Under a chiller's door, a soft buffer ends the swing against a fixed lug. Something has to hold that buffer; 1,500 a year.

Datum: hinge axis, at the door's underside. x runs along the door, y toward its inner side, z down, in mm.

- The buffer is 34 long, centred at x = 47, and 6 high. Its working face lies in the plane y = 0 and its back at y = 9. Over the last 3 mm it widens from 34 to 37.
- It is glued, and must not pull out toward the lug.
- The lug presses on it between z = 2 and 6 with 1.55 kN, toward +y.
- The holder is welded to the door's underside, a 2 mm stainless sheet that reaches y = 19.
- A fixed panel passes 8 below the door.
- The lug and bracket sweep the space at y below 6. With the door shut, the bracket also lies from y = 17 on, out to x = 32, between z = 2 and 7.
- Washed daily; hands pass close by.

Eight millimetres of height leave little room for a bracket, so the holder is a solid block, 46 x 9 x 6 mm. It hangs 6 mm down, the same as the buffer, and clears the panel by 2 mm.

Its front face stands at y = 6, so the buffer projects 6 mm and the lug meets only the soft piece. A dovetail slot, 34 mm wide at its mouth and 37 mm at its bottom, grips the last 3 mm of the buffer. The glue then only has to keep it from sliding out downward.

Behind the slot 6 mm of steel remain. They end at y = 15, 2 mm short of the bracket when the door is shut. The 1.55 kN acts about 4 mm below the weld: 6.2 Nm over a section of 46 x 6 mm gives 22 MPa.

I use stainless 304, as it is welded to stainless and gets wet. The slot runs straight through, so the whole outline, dovetail included, is one laser cut in 6 mm plate. Tumbling takes off the sharp edges.

The model, in CadQuery:

```python
"""Door stop. Here z runs up: the door's underside is z = 0, and the block hangs down to z = -6."""

import cadquery as cq

STOP_X, STOP_Y, STOP_T = (24, 70), (6, 15), 6  # a block under the door holds the buffer
BUFFER_X, BUFFER_L, BUFFER_T, DOVETAIL = 47, 34, 9, 1.5  # the buffer meets the lower bracket's lug; its face points at the axis


def both_sides(half):
    """A symmetric outline from its right half."""
    return half + [(-u, v) for u, v in reversed(half)]


BUFFER = [(BUFFER_X + u, v) for u, v in both_sides([(BUFFER_L / 2, 0), (BUFFER_L / 2, STOP_Y[0]), (BUFFER_L / 2 + DOVETAIL, BUFFER_T)])]


def make_stop_buffer():
    """Polyurethane, 95 Shore A; its dovetail sits in the door stop."""
    return cq.Workplane("XY").polyline(BUFFER).close().extrude(-STOP_T)


stop = (
    cq.Workplane("XY", origin=(STOP_X[0], STOP_Y[0], -STOP_T))
    .box(STOP_X[1] - STOP_X[0], STOP_Y[1] - STOP_Y[0], STOP_T, centered=False)
    .cut(make_stop_buffer())
)

result = stop
```
